A wafer table's middle plate is too narrow to carry the guard above it. Please design the piece that widens it on the right.

Take x and y from the middle of the six pins on the table that the wafer rests on. The middle plate is 8 mm thick and ends at x = 79.5. At mid-thickness its edge has M3 threads, 8 mm deep, at y = -60, 10 and 80, and 3 mm pins that stand out 5 mm at y = -45 and 65. Both faces must be flush with it. The finished table matches the guard: outer edge at x = 113, front at y = -96, rear at y = 118, outer corners of 25 mm radius. A guard bar, 6 mm thick, stands on top at x = 110, with M3 threads facing down at y = ±25. Somebody may lean on the bar with 30 N. The air is clean; 300 a year.

The outline and the 8 mm thickness follow from the table, which leaves the joint to settle. The wing is 33.5 mm wide, milled from 6061 aluminium like a plain plate.

Three screws enter from the outer edge. A 3.4 mm hole through the full width would need very long screws, so 6 mm counterbores run in 10.5 mm and leave 23 mm under the heads: a 30 mm M3 screw then has 7 mm of thread. The counterbores keep 1 mm of metal above and below.

With 30 N on the bar, 30.5 mm from the seam, the moment is 915 N mm. Over the 3.7 mm from screw to lower edge that is 247 N, which even a single M3 takes easily.

One pin enters a round hole and sets the position. The other enters a slot 4 mm long that points at the hole, so it keeps the wing level and forgives the pins' spacing.

CAD program (OpenSCAD, mm):

```openscad
// Right wing.

$fn = 96;

CLEARANCE_3 = 3.4;
COUNTERBORE_3 = 6;
DOWEL_D = 3;
DOWEL_HOLE_DEPTH = 6;
DOWEL_SLOT_L = 4;  // for the second pin of each pair
DOWEL_SLOT_DEPTH = 5.5;
EDGE_BREAK = 0.3;
FRAME_X = 5.5;  // centre of the middle plate
FRAME_Y = 24.5;
TABLE_T = 8;
TOP_W = 148;
TOP_L = 241;
TABLE_FRONT = FRAME_Y - TOP_L / 2;
TABLE_W = 226;
TABLE_REAR = 118;
TABLE_R = 25;
WING_SCREWS_Y = [-60, 10, 80];
WING_DOWELS_Y = [-45, 65];
WING_GRIP = 23;
BAR_T = 6;
BAR_X = (TABLE_W - BAR_T) / 2;
BAR_SCREW_Y = 25;

seam = FRAME_X + TOP_W / 2;
edge = TABLE_W / 2;
width = edge - seam;
eps = 0.01;

// A hole down from the origin, open at the top.
module drilled(d, depth) {
    translate([0, 0, -depth])
        cylinder(d = d, h = depth + eps);
}

module counterbored(d, sink_d, sink, depth) {
    drilled(d, depth);
    drilled(sink_d, sink);
}

// The hole locates the piece. The slot points at it, so that the second pin
// only sets the angle, whatever their distance strays.
module dowel_hole_and_slot() {
    translate([seam, WING_DOWELS_Y[0], TABLE_T / 2])
        rotate([0, -90, 0])
            drilled(DOWEL_D, DOWEL_HOLE_DEPTH);  // H7
    translate([seam, WING_DOWELS_Y[1], TABLE_T / 2])
        rotate([0, -90, 0])
            hull()
                for (j = [-1, 1])
                    translate([0, j * (DOWEL_SLOT_L - DOWEL_D) / 2, 0])
                        drilled(DOWEL_D, DOWEL_SLOT_DEPTH);  // H9 across
}

module table_outline() {
    offset(r = TABLE_R)
        offset(delta = -TABLE_R)
            translate([-TABLE_W / 2, TABLE_FRONT])
                square([TABLE_W, TABLE_REAR - TABLE_FRONT]);
}

module wing_outline() {
    intersection() {
        table_outline();
        translate([seam, -TOP_L])
            square([TABLE_W, 2 * TOP_L]);
    }
}

// The plate, with the rims of both faces chamfered.
module plate() {
    hull() {
        linear_extrude(TABLE_T)
            offset(delta = -EDGE_BREAK)
                wing_outline();
        translate([0, 0, EDGE_BREAK])
            linear_extrude(TABLE_T - 2 * EDGE_BREAK)
                wing_outline();
    }
}

difference() {
    plate();

    for (y = WING_SCREWS_Y)
        translate([edge, y, TABLE_T / 2])
            rotate([0, 90, 0])
                counterbored(CLEARANCE_3, COUNTERBORE_3, width - WING_GRIP, width + eps);

    dowel_hole_and_slot();

    for (j = [-1, 1])
        translate([BAR_X, j * BAR_SCREW_Y, TABLE_T])
            drilled(CLEARANCE_3, TABLE_T + eps);
}
```
